On each side of a braked castor wheel there is a 4.76 mm gap between the inner rings of the wheel's bearings and the arm that carries the axle. The part in that gap has two jobs. It keeps wire ends and grit out of the hub, which is 57 mm across and turns 1 mm behind the faces of those rings, and it guides the brake shoe. It will be welded to the arm, and the M12 axle clamps it.

The shoe is a piece of 9.53 mm plate as rolled, standing edge-on to this part. It slides straight toward the axle; its lower end moves between 38.3 and 35 mm from the axle's centre. A return spring of 4.6 mm outside diameter pushes each end of the shoe outward and needs a seat 29 mm from the centre.

Brake drag may reach 250 N on each part, sideways to the shoe's travel. The wheel is 125 mm in diameter. Make it for 1,600 a year.

Guard and guide fit in one flat piece of 4.76 mm S355, which fills the gap exactly and passes the axle's clamping force on to the bearings' inner rings, clear of the turning hub. A 75 disc covers the 57 hub, with a 12.3 hole for the axle.

From the disc an ear rises to 52 from the centre, tapering from 58 wide at the axle's line to 28 at its tip. A slot 10.33 wide, open at the top, guides the shoe with 0.8 of play, because rolled plate varies and is zinc-plated too. The slot's floor is at 31, so the shoe's end never touches it. A notch 5 wide goes on down to 29 and seats the spring.

The drag acts at the tread, 62.5 from the centre, so the shoe tips in its slot until its lower end, at 35, bears on the other prong. The ear's tip then takes 250 x 27.5 / 17, about 400 N. At 21 above the slot's floor, that gives one prong about 48 MPa, far below the steel's yield of 355. Laser cutting gives the whole shape in one pass; it is tumbled, welded and zinc-plated.

The part in build123d (millimetres):

```python
"""Brake guard. A thread guard with a forked ear along y that guides the shoe and seats its spring."""

from build123d import *

PLATE = 9.53
CASTOR_T = 4.76
GUARD_D = 75
AXLE_HOLE = 12.3
POCKET_D = 5
EAR_W, EAR_R, EAR_SLOT_R, EAR_SEAT_R = (58, 28), 52, 31, 29
EAR_SLOT = PLATE + 0.8  # the shoe is plate as rolled, and slides in two welded ears
RISING, CUT = (Align.CENTER, Align.MIN), Mode.SUBTRACT

foot, tip = EAR_W[0] / 2, EAR_W[1] / 2
with BuildPart() as guard:
    with BuildSketch():
        Polygon((-foot, 0), (foot, 0), (tip, EAR_R), (-tip, EAR_R), align=None)
        Circle(GUARD_D / 2)
        Circle(AXLE_HOLE / 2, mode=CUT)
        for width, floor in (EAR_SLOT, EAR_SLOT_R), (POCKET_D, EAR_SEAT_R):
            with Locations((0, floor)):
                Rectangle(width, EAR_R, align=RISING, mode=CUT)
    extrude(amount=CASTOR_T)

result = guard.part
```
